The lid of a glass vacuum chamber is held down by air pressure alone, and this part makes the seal. It lies in a groove under the lid, 8 mm deep, whose outer wall is 300 x 102 mm and inner wall 264 x 66 mm, both with 6 mm corners and one common centre.

The chamber's ground rim comes up into the same groove. It is 298 x 100 mm outside and 266 x 72 mm inside, and offers about 9,100 mm² of flat glass. The groove also centres the lid, so the rim should enter it by at least 2 mm even before the pump runs.

At 68 kPa of vacuum the lid presses down with 1.65 kN. After venting it must lift off freely, and your part must stay in the lid. Drips of water, ethanol, methanol, acetonitrile and hexane reach it, at 5 to 40 °C. 500 a year, one for each chamber.

The seal has to close under the lid's own weight and then bear 1,650 / 9,100 = 0.18 MPa. Closed-cell polyethylene foam suits both: it is soft at first touch, gives about 30% at that pressure, and its closed cells don't let air through.

I make it 5 mm thick. In the 8 mm groove that leaves 3 mm for the rim before pumping. Under vacuum the foam gives 1.5 mm, and the rim enters 4.5 mm.

The frame measures 301 x 103 mm outside and 263 x 65 mm inside. Its band is therefore 19 mm wide in an 18 mm groove, 0.5 mm oversize on each side. That grip holds it in the lid with no glue for solvents to attack. The band fills the groove's whole width, so the rim lands on foam wherever the lid's 1 mm of play puts it.

It is a flat shape of one thickness, so a steel-rule die cuts it from sheet. Cutting the frame in one piece leaves no joints to leak.

The part in CadQuery (millimetres):

```python
"""Gasket."""

import cadquery as cq

GLASS_L = 298
GLASS_W = 100
GROOVE_PLAY = 1
GROOVE_W = 18
GROOVE_R = 6
GROOVE = (GLASS_L + 2 * GROOVE_PLAY, GLASS_W + 2 * GROOVE_PLAY)
ISLAND = (GROOVE[0] - 2 * GROOVE_W, GROOVE[1] - 2 * GROOVE_W)
GASKET_T, GASKET_GRIP = 5, 0.5
GASKET_OUTSIDE = (GROOVE[0] + 2 * GASKET_GRIP, GROOVE[1] + 2 * GASKET_GRIP, GROOVE_R + GASKET_GRIP)
GASKET_INSIDE = (ISLAND[0] - 2 * GASKET_GRIP, ISLAND[1] - 2 * GASKET_GRIP, GROOVE_R - GASKET_GRIP)


def rounded_plate(length, width, radius):
    return (
        cq.Workplane("XY")
        .rect(length, width)
        .extrude(GASKET_T)
        .edges("|Z")
        .fillet(radius)
    )


# Closed-cell polyethylene foam that gives 30% under 0.18 MPa, a little wider than its groove
gasket = rounded_plate(*GASKET_OUTSIDE).cut(rounded_plate(*GASKET_INSIDE))

result = gasket
```
